A robot's gripper picks up a wrench by this piece, hundreds of times over its life. With the gripper's flat seat and the tool axis as datum, two Ø8 pins stand 9 mm high at (±29, 4) mm. The seat reaches 38 mm from the axis to front and back. Jaw lips close from front and back onto a plane 17 mm up, reaching in to 34 mm from the axis, with the jaws' inner faces at 48 mm. The tool's underside lies at 29 mm; M6 screws come down from it at (±22, ±26), and Ø6 dowels reach 8 mm down at (−30, −12) and (30, 12). A Ø44 motor hangs on the axis to 4 mm above the seat. The tool's tilting moment is 30 Nm, the hall is dry, and one is made a year.

Repeated clamping on the same two ledges calls for a hard surface, so the piece is milled from 7075 and hard anodised. The reamed holes and the threads are plugged for that: a coat of 0.05 mm grows 0.025 mm on each wall, which would close a 6.02 mm dowel hole to 5.97 mm and keep the dowel out. Two faces hold every feature, so it needs two set-ups.

The section is a T. The flange, 17 mm thick, reaches 45 mm from the axis and leaves 3 mm to each jaw. The neck stops at 33 mm, 1 mm short of the lips. A 30 Nm tilt, taken between one lip and the seat's far edge 78 mm away, pulls about 0.4 kN on a ledge, which is little for that thickness.

A Ø47 bore clears the motor by 1.5 mm all round. Pockets in front and behind take out weight and leave 4 mm under the ledges, over 26 mm of the 76 mm width. The M6 threads are 14 mm deep, with 4 mm of metal outside them. The guide holes are reamed 8.1 mm and 11 mm deep, so the pins locate without bottoming.

The model, in build123d:

```python
"""Adapter. The origin is on the tool axis, 196 mm above the gripper's seat."""

from build123d import *

UP = (0, 0, 1)
DOWN = (0, 0, -1)
CUT = Mode.SUBTRACT


def grid(xs, ys, zs):
    """Every combination of the given coordinates."""
    many = lambda v: v if isinstance(v, tuple) else (v,)
    return [(x, y, z) for x in many(xs) for y in many(ys) for z in many(zs)]


def both(half, middle=0):
    return (middle - half, middle + half)


def at(points, x=None, y=None, z=None):
    """The same points with one coordinate replaced."""
    return [tuple(old if new is None else new for old, new in zip(p, (x, y, z))) for p in points]


PITCH = {2: 0.4, 2.5: 0.45, 3: 0.5, 4: 0.7, 5: 0.8, 6: 1, 8: 1.25}
SLIP = 0.02  # is added to the holes that go over dowels: the stock oversize reamer
LEAD_IN = 0.4
SUMP_Z = -167
FLOOR_Z = -163
BOLT_MOTOR_D = 44
ADAPTER_X, NECK_Y, FLANGE_Y, FLANGE_Z, SEAT_Z = 38, 33, 45, -179, -196
ADAPTER_SCREWS = grid(both(22), both(26), FLOOR_Z)
ADAPTER_DOWELS = [(-30, -12, SUMP_Z), (30, 12, SUMP_Z)]
GUIDE_PINS = grid(both(29), 4, SEAT_Z)  # both behind the middle, so that the tool seats one way round only


def slab(sketch, axis, span, mode=Mode.ADD):
    """Extrudes a sketch along an axis. Its coordinates are y z for "X", x z for "Y" and x y for "Z"."""
    low, high = sorted(span)
    plane = {"X": Plane.YZ.offset(low), "Y": Plane.XZ.offset(-high), "Z": Plane.XY.offset(low)}[axis]
    extrude(plane * sketch, high - low, dir=plane.z_dir, mode=mode)


def panel(u, v, r=0):
    """A rectangle between two pairs of coordinates."""
    with BuildSketch() as s:
        with Locations((sum(u) / 2, sum(v) / 2)):
            size = abs(u[1] - u[0]), abs(v[1] - v[0])
            RectangleRounded(*size, r) if r else Rectangle(*size)
    return s.sketch


def block(x, y, z, r=0, axis="Z", mode=Mode.ADD):
    """A box between pairs of coordinates, with its edges along the axis rounded."""
    across, span = {"X": ((y, z), x), "Y": ((x, z), y), "Z": ((x, y), z)}[axis]
    slab(panel(*across, r), axis, span, mode)


def post(d, spots, way, length, mode=Mode.ADD):
    with Locations(*[Plane(p, z_dir=way) for p in spots]):
        Cylinder(d / 2, length, align=(Align.CENTER, Align.CENTER, Align.MIN), mode=mode)


def hole(kind, d, spots, way, depth, blind=False, counterbore=None, sink=None, pitch=None):
    """Holes from the spots along the way: "drill", "ream", "bore" or "tap". Under a blind thread or reamed hole the drill goes on."""
    r = d / 2
    if counterbore:
        wall = [(counterbore[0] / 2, 0), (counterbore[0] / 2, counterbore[1]), (r, counterbore[1])]
    elif sink or kind in ("ream", "bore"):
        mouth = sink / 2 if sink else r + LEAD_IN * (1 if d > 4 else 0.5)
        wall = [(mouth, 0), (r, mouth - r)]
    else:
        wall = [(r, 0)]
    wall.append((r, depth))
    if blind and kind in ("tap", "ream"):
        core, more = (d - pitch, 2.5 * pitch) if kind == "tap" else (round(d - 0.2, 1), 1)
        wall += [(core / 2, depth), (core / 2, depth + more)]
    cutter = Solid.revolve(Face(Wire.make_polygon([(0, 0, 0), *[(x, 0, z) for x, z in wall], (0, 0, wall[-1][1])])), 360, Axis.Z)
    add([Plane(p, z_dir=way) * cutter for p in spots], mode=CUT)


def tapped(m, spots, way, depth, blind=True, pitch=None):
    hole("tap", m, spots, way, depth, blind, pitch=pitch or PITCH[m])


with BuildPart() as part:
    block(both(ADAPTER_X), both(FLANGE_Y), (SEAT_Z, FLANGE_Z), 5)
    block(both(ADAPTER_X), both(NECK_Y), (FLANGE_Z, SUMP_Z), 5)
    block(both(13), both(NECK_Y - 4), (SEAT_Z, SUMP_Z), 8.5, mode=CUT)
    post(BOLT_MOTOR_D + 3, [(0, 0, SEAT_Z)], UP, SUMP_Z - SEAT_Z, CUT)
    block(both(13), both(FLANGE_Y - 4), (SEAT_Z, FLANGE_Z - 4), 8.5, mode=CUT)
    tapped(6, at(ADAPTER_SCREWS, z=SUMP_Z), DOWN, 14)
    hole("ream", 6 + SLIP, ADAPTER_DOWELS, DOWN, 8.5, blind=True)
    hole("ream", 8.1, GUIDE_PINS, UP, 11, blind=True)

result = part.part
```
